- Soft stop for a 10 mm air piston, one at each end: 6,000 a year for 3,000 slides.
- Datum: the piston's end face, with a central hub 5.5 mm across and 1 mm high.
- Stop: a flat face 2 mm from the datum at the end of the stroke. At one end it is a ring from 4.4 to 7.6 mm across, at the other the bottom of a 9.8 mm bore.
- Energy: 0.05 J at each stop, with 47 N of air force behind it.
- Peak force: about 300 N is acceptable.
- Restart: air enters from the side at the stop and must push on most of the piston at once, from 1 bar up.
- Contact with grease and oil mist.

Oil and grease point to nitrile, at 90 Shore A because there are only 2 mm to stop in. Moulding gives the vents and rounded crowns at no extra work. The mould parts at the flat bonded face, so no flash lies on the landing side.

The ring fits the 5.5 mm hub and is 8.5 mm outside, clear of the bore. Its landing edges are rounded by 0.4 mm, and four vents 1.5 mm wide cross it. That leaves 0.785 x (7.7² - 6.3²) - 4 x 1.5 x 0.7 = 11 mm² touching, or slightly less on the narrower stop, so air acts on the rest of the piston from the start.

By estimate, 0.05 J presses the pad 0.65 mm, with a peak near 300 N; this needs a test. The vents are 0.8 mm deep, more than that travel.

The model, in CadQuery:

```python
"""Cushion pad. Along z from its bonded face; it lands on narrow crowns, and the vents between them let the air in."""

import cadquery as cq

HUB_D = 5.5
PAD_D, PAD_T = 8.5, 2  # 90 Shore A: 0.05 J at 6 bar presses it 0.65 in, with 300 N
PAD_CROWN, VENTS, VENT_W, VENT_DEPTH = 0.4, 4, 1.5, 0.8  # at a stop the pad covers 11 mm2, and air reaches all the rest of the piston


def ring(outside, inside, length):
    return cq.Workplane("XY").circle(outside / 2).circle(inside / 2).extrude(length)


pad = ring(PAD_D, HUB_D, PAD_T).faces(">Z").edges().fillet(PAD_CROWN)
vents = (
    cq.Workplane("XY")
    .workplane(offset=PAD_T)
    .polarArray((PAD_D + HUB_D) / 4, 0, 360, VENTS)
    .rect(PAD_D - HUB_D, VENT_W)
    .extrude(-VENT_DEPTH)
)

result = pad.cut(vents)
```
